- A shaft on which one instrument string winds, lying across a slot in a wooden head.
- Datum: the head's side face. Depths count inward, heights outward.
- The head has a 6 mm hole, 24.2 mm deep, crossed by the slot from 8.4 to 21.1 mm depth. The string arrives in the slot.
- Outside lies a 1.5 mm steel plate with a 4.8 mm hole.
- A wheel turns the shaft. It occupies heights 1.7 to 7.8 mm and has a 4.68 mm bore with flats 3.88 mm apart. An M2.5 x 5 screw holds it on and must clamp it without pinching the plate.
- String: up to 0.9 mm thick, pulling 54 N; its end is passed through the shaft.
- Hands and sweat. 40,000 a year.

The string pulls near 15 mm depth, between the plate and the wood beyond the slot. The shaft is 5.5 mm across and 23.5 mm deep, so 2.4 mm of it rests in that far wood.

Bending is 54 x 15.8 x 7.3 / 23.1 = 270 N mm. At the 1.5 mm string hole the section modulus falls to about 8.8 mm³, which gives 31 MPa, low for brass.

The string hole is at 16.5 mm depth, inside the slot with room for turns beside it.

Outside, a 4.6 mm spigot runs in the plate up to 1.7 mm, 0.2 mm proud of it. Above that, two flats 3.8 mm apart drive the wheel, and the step they leave stops it, so the screw can't pinch the plate. The end stays 0.1 mm below the wheel's face and is tapped M2.5, 6 mm deep.

Free-cutting brass bar is turned and tapped, then milled and cross-drilled. Plating protects it from sweat.

CAD program (OpenSCAD, mm):

```openscad
// Roller.

$fn = 96;
eps = 0.01;

WORM_Z = 6.2;
PLATE_T = 1.5;
WHEEL_W = 3.2;
HUB_Z = PLATE_T + 0.2;
WHEEL_TOP = WORM_Z + WHEEL_W / 2;
ROLLER_D = 5.5;
ROLLER_L = 23.5;
ROLLER_CHAMFER = 0.4;
STRING_HOLE = 1.5;
STRING_Z = -16.5;
SPIGOT_D = 4.6;
FLATS = 3.8;
SPIGOT_TOP = WHEEL_TOP - 0.1;
TAP_D = 2.5;
TAP_DEPTH = 6;
TAP_DRILL = 2.05;
TAP_DRILL_DEPTH = 7.5;

// The roller with its round hub and spigot.
module body() {
    rotate_extrude()
        polygon([
            [0, -ROLLER_L],
            [ROLLER_D / 2 - ROLLER_CHAMFER, -ROLLER_L],
            [ROLLER_D / 2, -ROLLER_L + ROLLER_CHAMFER],
            [ROLLER_D / 2, 0],
            [SPIGOT_D / 2, 0],
            [SPIGOT_D / 2, SPIGOT_TOP],
            [0, SPIGOT_TOP]
        ]);
}

// The two flats of the roller's end, above the hub.
module flats() {
    for (a = [0, 180])
        rotate([0, 0, a])
            translate([-SPIGOT_D, FLATS / 2, HUB_Z])
                cube([2 * SPIGOT_D, SPIGOT_D, SPIGOT_TOP - HUB_Z + eps]);
}

module tap_hole() {
    translate([0, 0, SPIGOT_TOP - TAP_DRILL_DEPTH])
        cylinder(d = TAP_DRILL, h = TAP_DRILL_DEPTH + eps);
    translate([0, 0, SPIGOT_TOP - TAP_DEPTH])
        cylinder(d = TAP_D, h = TAP_DEPTH + eps);
}

module string_hole() {
    translate([0, 0, STRING_Z])
        rotate([90, 0, 0])
            cylinder(d = STRING_HOLE, h = 2 * ROLLER_D, center = true);
}

module roller() {
    difference() {
        body();
        flats();
        tap_hole();
        string_hole();
    }
}

roller();
```
